A robot's wrist has a 20 mm hole through which its bevel gears are greased. This part closes it.
- It lies in a flat-bottomed recess, 39 × 49 mm with 5.5 mm corners. Datum: the recess's centre.
- The hole lies 3 mm and 4 mm off that centre, along the short and the long side. Round it an O-ring of 21 mm bore and 1.5 mm cord stands 0.3 mm proud of the floor.
- The recess has four M3 threads, 28 mm apart along the short side and 38 mm along the long one.
- Pressure inside reaches 0.14 bar when the wrist is warm.
- A technician removes it at each greasing. Indoor use, visible from outside.
- Quantity: 1,000 a year.

The load is tiny: 0.14 bar on the 24 mm ring gives about 6 N. What matters is that the plate stays flat while four screws press the O-ring down by 0.3 mm.

A flat piece of 2 mm DC01 sheet does that, with no forming and no tool to pay for. It is laser cut, tumbled to take off the burr, and painted because it shows. At 38 × 48 mm with 5 mm corners it has 0.5 mm of play all round in its recess. The four holes are 3.4 mm, so the screws pull it down without having to locate it. It needs no groove of its own, since the ring already has a seat in the wrist.

CAD program (CadQuery, mm):

```python
"""Wrist cover."""

import cadquery as cq

SHEET = 2
CLEAR = 3.4  # M3
WRIST_LID = (38, 48)
WRIST_LID_SCREWS = (28, 38)

result = (
    cq.Workplane("XY")
    .box(*WRIST_LID, SHEET, centered=(True, True, False))
    .edges("|Z")
    .fillet(5)
    .faces(">Z")
    .workplane()
    .rarray(*WRIST_LID_SCREWS, 2, 2)
    .hole(CLEAR)
)
```
